- Hand lever that draws a hook forward to shut a diving housing, and then stays down by itself.
- Datum: its pivot axis, mid-width; mm, seen from in front of the camera.
- Body: two lugs, 4 wide, centred 7.95 to each side, top radius 2.2, with 2.2 running holes for a Ø2 pin. The body's flat top lies 4.1 below the axis and is the stop.
- Hook: its Ø2 pin lies 7.2 ahead and 0.4 below when shut, fixed in the hook and turning in the lever. The hook's arms are 26.2 apart inside. Pull: 40 N backward.
- Lock slider on the hook's pin: its thumb piece, 4 wide and 5.6 long, must reach the user's finger through the top. It starts 10 left of the middle and 9 ahead of the axis, and moves 1.5 to the right. The slider's body reaches 2.1 above the axis. A Ø3.2 spring on the same pin, between slider and right cheek, pushes it left.
- Opens 90°, with a gloved finger from the front. Sea water. 200,000 a year.

The lever is a shallow cap over lugs, slider and spring, moulded in polycarbonate and cored from below, with a slide for the pin holes of each cheek.

It is 23.4 mm wide with 1.6 mm cheeks. Round the pins each side is thickened outward by 1.2 mm. This centres the hook with 0.2 mm a side, and spreads the pull: 20 N on 2.8 × 2 mm is 3.6 MPa.

The pivot pin lies in 2.1 mm holes and is held by a knurl at one end. The hook's pin turns in 2.2 mm holes, set 0.1 forward so that the pull finds no slack to take up.

Two small feet under the cheeks stop it on the body. The tail ends 4.1 mm behind the axis, as far as the body's top lies below it, so it comes to rest there at 90°. Its lower corner is rounded to swing past.

The top has a 5.5 × 5.9 mm window for the thumb piece, and runs on forward as a lip, 22 mm wide, that ends 7.5 mm ahead of the cheeks. It is 2 mm thick at its root and 1.2 mm at its edge.

A gloved finger would find no hold in a mere fingernail notch in the front edge: from the body to the notch's upper edge is only 1 mm. The lip's edge stands 6 mm above the frame of the lens window and 1 mm ahead of it, so a gloved fingertip catches it from the front. It is short enough for the hook to swing past with 1 mm to spare. The front face below it leans forward by 0.6°, to draw downward.

The model, in FreeCAD:

```python
"""Latch lever, shut.

Origin: the middle of the camera's face; x right as seen from the front, y back, z up.
The brief's datum lies at (8.5, 6.8, 28.5).
"""

from math import radians, tan
import FreeCAD as App
import Part
from FreeCAD import Vector

draft = 0.6
cam_w = 59
cam_h = 40
key_y = 5
gap = 2.1
wall = 2.3
top_z = cam_h / 2 + gap + wall
pin_d = 2
pin_tight = 2.1
pin_free = 2.2
latch_x, latch_y, latch_foot, latch_top = 8.5, -4, 24.6, 32
lever_w = 23.4
cheek = 1.6
spacer = 1.2
lever_skin = 1.2
lip_l, lip_w, lip_t, lip_edge = 7.5, 22, 2, 1.2  # thickness at root and edge
lug_r = 2.2
pivot_a, pivot_b = (6.8, 28.5), (-0.4, 28.1)  # lever on the body, hook on the lever: shut, 3 degrees past centre for a level pull
pocket_x = latch_x - lever_w / 2 + cheek
slider_travel = 1.5
thumb_w = 4
thumb_y = (-2.2, 3.4)


def lean(depth):
    return depth * tan(radians(draft))


def side_prism(points, reach):
    """Prism from a (y, z) outline, reaching equally far to both sides of the lever's middle."""
    corners = [Vector(latch_x - reach, y, z) for y, z in points]
    return Part.Face(Part.makePolygon(corners + corners[:1])).extrude(Vector(2 * reach, 0, 0))


def drafted_block(x0, x1, y0, y1, z0, z1):
    """Block that narrows upward by the draft on all four sides."""
    d = lean(z1 - z0)
    # a wedge narrows along y, so it is made lying down and then stood up
    wedge = Part.makeWedge(x0, z0, -y1, -y1 + d, x0 + d, x1, z1, -y0, -y0 - d, x1 - d)
    return wedge.rotated(Vector(0, 0, 0), Vector(1, 0, 0), 90)


def cross_hole(at, d):
    """Hole along x through everything, at (y, z)."""
    return Part.makeCylinder(d / 2, 2 * cam_w, Vector(-cam_w, *at), Vector(1, 0, 0))


def taken_up(pin):
    """Middle of the running hole for a pin at (y, z): the hook's pull lays the pin on the hole's back, so it finds no slack to take up."""
    return pin[0] - (pin_free - pin_d) / 2, pin[1]


tail = pivot_a[0] + pivot_a[1] - top_z
part = drafted_block(latch_x - lever_w / 2, latch_x + lever_w / 2, latch_y, tail, latch_foot, latch_top)

# bottom rear edge
edges = [
    e for e in part.Edges
    if e.CenterOfMass.z < latch_foot + 0.01 and e.CenterOfMass.y > tail - 0.01
]
part = part.makeFillet(pivot_a[1] - latch_foot, edges)

# top front edge
edges = [
    e for e in part.Edges
    if e.CenterOfMass.z > latch_top - 0.01 and e.CenterOfMass.y < latch_y + 0.1
]
part = part.makeFillet(1.5, edges)

# front and top edges of both sides
edges = [
    e for e in part.Edges
    if abs(e.CenterOfMass.x - latch_x) > lever_w / 2 - 0.2
    and e.CenterOfMass.z > latch_foot + 1
    and e.CenterOfMass.y < pivot_a[0]
]
part = part.makeFillet(0.6, edges)

# they centre the hook and carry both pins
y0, y1, top = pivot_b[0] - lug_r, pivot_a[0] + lug_r, pivot_a[1] + lug_r
spacers = side_prism([
    (y0 - 0.1, latch_foot),
    (pivot_a[0], latch_foot),
    (y1 + 0.1, latch_foot + lug_r),
    (y1, top),
    (pivot_b[0] - 1, top),
    (y0, top - 1.5),
], lever_w).common(drafted_block(
    latch_x - lever_w / 2 - spacer, latch_x + lever_w / 2 + spacer,
    latch_y, tail, latch_foot, latch_top,
))
part = part.fuse(spacers).removeSplitter()

# feet that stop it on the housing
stop_z = top_z - lean(key_y)
for x in (pocket_x - cheek / 2, pocket_x + lever_w - 1.5 * cheek):
    foot = Part.makeBox(
        cheek - 0.2, 2.5, latch_foot - stop_z,
        Vector(x - (cheek - 0.2) / 2, -0.5 - 2.5 / 2, stop_z),
    )
    part = part.fuse(foot)

# lip for a gloved fingertip; the front face below it leans forward, to draw downward
lip_block = drafted_block(
    latch_x - lip_w / 2, latch_x + lip_w / 2,
    latch_y - lip_l, tail, latch_foot, latch_top,
)
corners = [
    e for e in lip_block.Edges
    if e.CenterOfMass.y < latch_y - lip_l + 0.1 and abs(e.CenterOfMass.x - latch_x) > 1
]
lip = side_prism([
    (latch_y - 0.1, latch_foot),
    (latch_y - 0.1 - lean(latch_top - lip_t - latch_foot), latch_top - lip_t),
    (latch_y - lip_l, latch_top - lip_edge),
    (latch_y - lip_l, latch_top - 0.6),
    (latch_y - lip_l + 0.6, latch_top),
    (latch_y + 2, latch_top),
    (latch_y + 2, latch_foot),
], lip_w).common(lip_block.makeFillet(2, corners))
part = part.fuse(lip).removeSplitter()

pocket = drafted_block(
    pocket_x, pocket_x + lever_w - 2 * cheek,
    latch_y + cheek, tail + 1, latch_foot, latch_top - lever_skin,
)
part = part.cut(pocket)

# window for the slider
window = Part.makeBox(
    thumb_w + slider_travel, thumb_y[1] - thumb_y[0] + 0.3, lever_skin + 0.1,
    Vector(pocket_x + 0.1, thumb_y[0] - 0.15, latch_top - lever_skin - 0.1),
)
part = part.cut(window)

# two thumb dents
part = part.cut(Part.makeCylinder(3.6 / 2, 0.2, Vector(latch_x - 1.6, 1, latch_top - 0.2)))
x, r, half = latch_x + 4.5, 3.6 / 2, (5.6 - 3.6) / 2
a = Vector(x - half, 1 - r, latch_top)
b = Vector(x + half, 1 - r, latch_top)
c = Vector(x + half, 1 + r, latch_top)
d = Vector(x - half, 1 + r, latch_top)
slot = Part.Wire([
    Part.LineSegment(a, b).toShape(),
    Part.Arc(b, Vector(x + half + r, 1, latch_top), c).toShape(),
    Part.LineSegment(c, d).toShape(),
    Part.Arc(d, Vector(x - half - r, 1, latch_top), a).toShape(),
])
part = part.cut(Part.Face(slot).extrude(Vector(0, 0, -0.2)))

part = part.cut(cross_hole(pivot_a, pin_tight))
part = part.cut(cross_hole(taken_up(pivot_b), pin_free))

result = part.removeSplitter()
Part.show(result)
```
